Wanted: the gear in the middle of a toy bus's drive, which takes power from a fast pinion and splits it between the front and rear wheels. All teeth are module 0.4, 20°. Heights in mm from the thrust face under this gear.
- It turns freely on a fixed 1.5 steel pin, between the thrust face and a lid at 5.55.
- Driver: 9 teeth, profile shift +0.45, tips 0.2 module short and roots as much deeper (4.6 and 2.8 across), 9.0 away, from −0.65 to 2.35; nylon.
- Driven: two idlers of 31 teeth, shift −0.3, 8.6 away on opposite sides, from 2.45 to 5.25; nylon.
- With the wheels blocked, up to 22 mN m passes through it, possibly all to one idler. It normally runs at about 630 rpm, in grease.
- The drive must also run backward when a child pushes the bus.
- Two per bus make 200,000 a year.

The centre distances set the teeth: 2 × 9.0 / 0.4 − 9 = 36 for the wheel, and 2 × 8.6 / 0.4 − 31 = 12 for the pinion. Both are moulded as one piece in acetal, which runs well against the nylon neighbours.

Twelve teeth would be undercut, so the pinion is shifted by +0.3, which also matches the idlers. The wheel has −0.45 to suit its driver, and slightly long tips to stay in mesh when play parts the two.

Blocked, a pinion tooth takes 22 / 2.4 = 9 N. Over the idler's 2.8 mm that is about 27 MPa with a form factor of 0.3, well within acetal's strength. But that factor needs rounded roots: with sharp ones a tooth would be only 0.62 mm thick there, which makes about 38 MPa before the notch is counted. So every root has a radius of 0.1 mm; the mesh leaves room for it, as the neighbours' tips stay 0.1 mm off the roots. The tooth's foot is thus 0.65 mm thick and bears about 32 MPa, still only about half of acetal's strength. The wheel carries only 3 N, so 1.5 mm of width is enough, and it stays about 0.25 mm clear of the idlers that overlap it: 0.8 mm as drawn, less 0.15 mm of end play for each and 0.25 mm for an idler's tilt on its pin.

The gear is 5.25 mm long, with a 1.6 mm bore. Its gate lies in a 0.4 mm dimple, so that the mark cannot rub.

The model, in build123d:

```python
"""Second gear. Its back lies on z = 0, which is 0.15 above the thrust face when the end play is shared evenly."""

from math import acos, cos, degrees, pi, radians, sin, tan
from build123d import *

SIDES = (1, -1)
MODULE, BACKLASH = 0.4, 0.1
SECOND = (36, 12)
SHIFT, FINAL_SHIFT, LONG_TIP = 0.45, 0.3, 0.2  # in modules
ROOT_R = 0.1  # at the teeth's roots, against a notch; it ends just below the neighbours' tips
CASE_WALL = 1.2
CASE_DEEP = 9.3
FACE = 1.5
END_PLAY = 0.15
LAYER_GAP = 0.8  # between wheels that overlap: more than the end play and tilt of both
TIER = [CASE_WALL + LAYER_GAP / 2 + k * (FACE + LAYER_GAP) for k in range(3)]  # where the three layers of gears begin, from the outside of the case's back; this gear begins in the second
DIMPLE_R, DIMPLE_D, DIMPLE_DEEP = 4.2, 1.8, 0.4  # sinks a gear's gate mark below its face
GEAR_BORE = 1.6


def level(z):
    return Plane.XY.offset(z)


def polar(r, angle):
    return r * cos(radians(angle)), r * sin(radians(angle))


def turned(*profile):
    """A solid of revolution about z, from radii and heights."""
    with BuildPart() as part:
        with BuildSketch(Plane.XZ):
            with BuildLine():
                Polyline(*profile, close=True)
            make_face()
        revolve(axis=Axis.Z)
    return part.part


def spur(teeth, shift):
    """A 20 degree involute outline with a tooth on +x. With a shift of +0.45, as on this gear's driver, tips are short, to keep their land;
    with -0.45, as on this gear's wheel, they are long, so that the two stay in mesh when play and tolerance part them."""
    pitch = MODULE * teeth / 2
    base, tip = pitch * cos(radians(20)), pitch + MODULE * (1 + shift + {SHIFT: -LONG_TIP, -SHIFT: LONG_TIP}.get(shift, 0))
    root = tip - 2.25 * MODULE
    thick = MODULE * (pi / 2 + 2 * shift * tan(radians(20))) - BACKLASH / 2

    def flank(r, centre, side):
        angle = acos(min(base / r, 1))
        return polar(r, centre + side * degrees(thick / (2 * pitch) + tan(radians(20)) - radians(20) - tan(angle) + angle))

    start = max(base, root)
    with BuildSketch() as outline:
        with BuildLine():
            for k in range(teeth):
                centre = 360 * k / teeth
                for side in SIDES:
                    ThreePointArc(*[flank(r, centre, side) for r in (start, (start + tip) / 2, tip)])
                    if start > root:
                        Line(flank(root, centre, side), flank(start, centre, side))
                Line(flank(tip, centre, -1), flank(tip, centre, 1))
                Line(flank(root, centre, 1), flank(root, centre + 360 / teeth, -1))
        make_face()
        fillet(outline.vertices().filter_by(lambda v: v.center().length < root + 0.01), ROOT_R)
    return outline.sketch


def gear_bore(d, length):
    """A bore with a lead-in at the end that meets its pin first."""
    return turned((0, 0), (d / 2 + 0.2, 0), (d / 2, 0.3), (d / 2, length), (0, length))


def gate_dimple():
    """The recess in a gear's flat back in which it is gated."""
    return turned((0, 0), (DIMPLE_D / 2, 0), (DIMPLE_D / 2 - 0.2, DIMPLE_DEEP), (0, DIMPLE_DEEP)).moved(Pos(-DIMPLE_R, 0))


teeth = SECOND
shift = FINAL_SHIFT
length = CASE_DEEP - END_PLAY - TIER[1]

with BuildPart() as gear:
    extrude(spur(teeth[0], -SHIFT), FACE)
    extrude(level(FACE) * spur(teeth[1], shift), length - FACE)
    add(gear_bore(GEAR_BORE, length), mode=Mode.SUBTRACT)
    add(gate_dimple(), mode=Mode.SUBTRACT)

result = gear.part
```
